Enclose the frame of a lifting head: top, both sides and back. It goes on from behind, when everything inside is wired and plugged; only the handlebar follows. For service it comes off the same way. It carries no load and no wires.

Datum: the head's swivel axis, x ahead, on the top face of the frame's top plate, z = 0.
- M4 threads in the top plate at x = 105, y = ±65.
- Spacers with M4 threads end at y = ±106, at x = 96, z = -127 and at x = -24, z = -29.
- A handlebar holder, 20 wide, stands on the plate from x = 66 to 122.
- Controls look out backwards at z = -39, between y = -54 and 56; the largest is 36 across. Their panel is at x = -43.5.
- A front plate begins at x = 138. The arm passes below z = -158.

120 a year.

Since it slides on from behind, the front and the underside stay open, and the roof needs a slot that runs out to the front edge. I cut that 22 mm wide, 1 mm clear of the handlebar holder on each side.

The body is 1.5 mm 5052 sheet, laser-cut, folded and powder-coated. The roof lies on the top plate and the sides lie on the spacers, so it is 215 mm wide outside. It runs from x = -52 to 130, 8 mm short of the front plate, and its sides hang to z = -133, well above the arm.

The back folds down from the roof. It isn't joined to the sides; a narrow gap at each corner saves welding and grinding. A window of 120 × 44 mm leaves 4 mm round the largest control, so the controls stay on the frame when the box comes off. Six M4 screws hold it, two in the roof and two in each side. The lower front corners are cut off.

The part in build123d (millimetres):

```python
"""Head box. Roof with two sides and a back; it slides on from behind, round the clamp and the controls, and carries no wire.

Here the top plate's top face, the brief's z = 0, is at z = 224; x and y are the brief's."""

from collections import namedtuple
from math import acos, atan2, cos, hypot, radians, sin, tan
from build123d import *

CLEAR = {3: 3.4, 4: 4.5, 5: 5.5, 6: 6.6, 8: 9, 10: 11, 12: 13.5}
SHEET, FOLD = 1.5, 1.5  # covers: thickness, inside radius
BOX_BACK, BOX_FRONT, BOX_BOTTOM, BOX_ROOF, BOX_HALF, BOX_CORNER = -52, 130, 91, 224, 106, (26, 15)
POSTS = ((96, 97), (-24, 195))
ROOF_SCREWS = (105, 65)
BAR_X = 97
CLAMP_W = 20
CLAMP_FOOT = (-31, 25, 7)
PANEL_WINDOW = (-60, 163, 60, 207)
X, Y, Z = Vector(1, 0, 0), Vector(0, 1, 0), Vector(0, 0, 1)
SIDES = (1, -1)
Eye = namedtuple("Eye", "x y r")
Bore = namedtuple("Bore", "kind at along d depth through sink step pitch")


def tangent(a, b):
    """The straight that leaves eye a and meets eye b, going round anticlockwise."""
    turn = atan2(b.y - a.y, b.x - a.x) - acos((a.r - b.r) / hypot(b.x - a.x, b.y - a.y))
    return [Vector(e.x + e.r * cos(turn), e.y + e.r * sin(turn)) for e in (a, b)]


def outline(points, plane=Plane.XY):
    """A face through corners (x, y), rounded corners (x, y, radius) and eyes, listed anticlockwise."""
    eyes = [p if isinstance(p, Eye) else Eye(p[0], p[1], 0) for p in points]
    runs = [tangent(a, b) for a, b in zip(eyes, eyes[1:] + eyes[:1])]
    edges = []
    for eye, before, run in zip(eyes, runs[-1:] + runs, runs):
        if eye.r:
            edges.append(Edge.make_tangent_arc(before[1], before[1] - before[0], run[0]))
        edges.append(Edge.make_line(*run))
    face = Face(Wire(edges))
    for x, y, r in (p for p in points if len(p) == 3 and not isinstance(p, Eye)):
        face = face.fillet_2d(r, [face.vertices().sort_by_distance((x, y, 0))[0]])
    return plane * face


def oblong(x0, y0, x1, y1, r=0, plane=Plane.XY):
    return outline([(x, y, r) if r else (x, y) for x, y in ((x0, y0), (x1, y0), (x1, y1), (x0, y1))], plane)


def chamfered(profile):
    """The corners of a turned profile of (radius, z) and (radius, z, chamfer)."""
    out = []
    for before, p, after in zip(profile[-1:] + profile, profile, profile[1:] + profile[:1]):
        for q in (before, after) if len(p) == 3 else ():
            share = p[2] / hypot(q[0] - p[0], q[1] - p[1])
            out.append((p[0] + (q[0] - p[0]) * share, p[1] + (q[1] - p[1]) * share))
        out += [p] * (len(p) == 2)
    return out


def half_section(profile):
    return Face(Wire.make_polygon([(r, 0, z) for r, z in chamfered(profile)]))


def folded(path, t, r, plane):
    """The section of a sheet that lies to the left of path, with bends of inside radius r."""
    points = [Vector(*p) for p in path]
    ways = [(b - a).normalized() for a, b in zip(points, points[1:])]
    near, far = [], []
    for p, a, b in zip(points, ways[:1] + ways, ways + ways[-1:]):
        q, turn = p + Z.cross(a + b) * (t / (1 + a.dot(b))), a.cross(b).Z
        near.append((p.X, p.Y, r + t * (turn > 0)) if abs(turn) > 1e-6 else (p.X, p.Y))
        far.append((q.X, q.Y, r + t * (turn < 0)) if abs(turn) > 1e-6 else (q.X, q.Y))
    return outline(near + far[::-1], plane)


def drilled(at, along, d, depth, through=True, sink=0, step=None):
    return Bore("drill", Vector(at), Vector(along), d, depth, through, sink, step, 0)


def core(hole):
    """Diameter and full depth of the drill that opens a hole."""
    if hole.kind == "tap":
        return round((hole.d - hole.pitch) * 20) / 20, hole.depth + round(2.5 * hole.pitch + 0.4)
    return (round(hole.d) - 0.25, hole.depth + 0.5) if hole.kind == "ream" else (hole.d, hole.depth)


def make_holes(holes):
    """Cuts the holes into the piece that is being built."""
    cutters = []
    for h in holes:
        r, (d, depth) = h.d / 2, core(h)
        mouth = [(h.sink / 2, 0), (r, (h.sink - h.d) / 2)] if h.sink else [(r, 0)]
        if h.step:
            mouth = [(h.step[0] / 2, 0), (h.step[0] / 2, h.step[1]), (r, h.step[1])]
        pilot = [(d / 2, h.depth), (d / 2, depth)] * (h.kind != "drill")
        end = [(0, h.depth)] if h.through else [*pilot, (0, depth + d / 2 / tan(radians(59)))]
        cutter = Solid.revolve(half_section([(0, 0), *mouth, (r, h.depth), *end]), 360, Axis.Z)
        cutters.append(Plane(h.at, z_dir=h.along) * cutter)
    add(cutters, mode=Mode.SUBTRACT)


def plain_holes(points, d, depth, along=Z):
    return [drilled(p, along, d, depth) for p in points]


def side_plane(y):
    """Sketch x and y are the piece's x and z."""
    return Plane((0, y, 0), x_dir=X, z_dir=-Y)


def end_plane(x):
    """Sketch x and y are the piece's y and z."""
    return Plane.YZ.offset(x)


BOX_POST_HOLES = [drilled((x, side * (BOX_HALF + SHEET), z), -Y * side, CLEAR[4], SHEET) for side in SIDES for x, z in POSTS]
BOX_ROOF_HOLES = plain_holes([(ROOF_SCREWS[0], side * ROOF_SCREWS[1], BOX_ROOF + SHEET) for side in SIDES], CLEAR[4], SHEET, -Z)

half, top, bend = BOX_HALF + SHEET, BOX_ROOF + SHEET, FOLD + SHEET
back = BOX_HALF - FOLD - 2
side = outline([(BOX_BACK + bend, BOX_BOTTOM), (BOX_FRONT - BOX_CORNER[0], BOX_BOTTOM), (BOX_FRONT, BOX_BOTTOM + BOX_CORNER[1]), (BOX_FRONT, top + 1), (BOX_BACK + bend, top + 1)])
with BuildPart() as box:
    extrude(folded([(half, BOX_BOTTOM), (half, top), (-half, top), (-half, BOX_BOTTOM)], SHEET, FOLD, end_plane(BOX_BACK)), BOX_FRONT - BOX_BACK, dir=X)
    extrude(side_plane(half + 1) * side, 2 * half + 2, dir=-Y, mode=Mode.INTERSECT)
    extrude(folded([(BOX_BACK + 10, top), (BOX_BACK, top), (BOX_BACK, BOX_BOTTOM)], SHEET, FOLD, side_plane(back)), 2 * back, dir=-Y)
    notch = oblong(BAR_X + CLAMP_FOOT[0] - 1, -CLAMP_W / 2 - 1, BOX_FRONT + 5, CLAMP_W / 2 + 1, 1, Plane.XY.offset(BOX_ROOF))
    extrude(notch, SHEET, dir=Z, mode=Mode.SUBTRACT)
    extrude(oblong(*PANEL_WINDOW, 6, end_plane(BOX_BACK)), SHEET, dir=X, mode=Mode.SUBTRACT)
    make_holes(BOX_POST_HOLES + BOX_ROOF_HOLES)

result = box.part
```
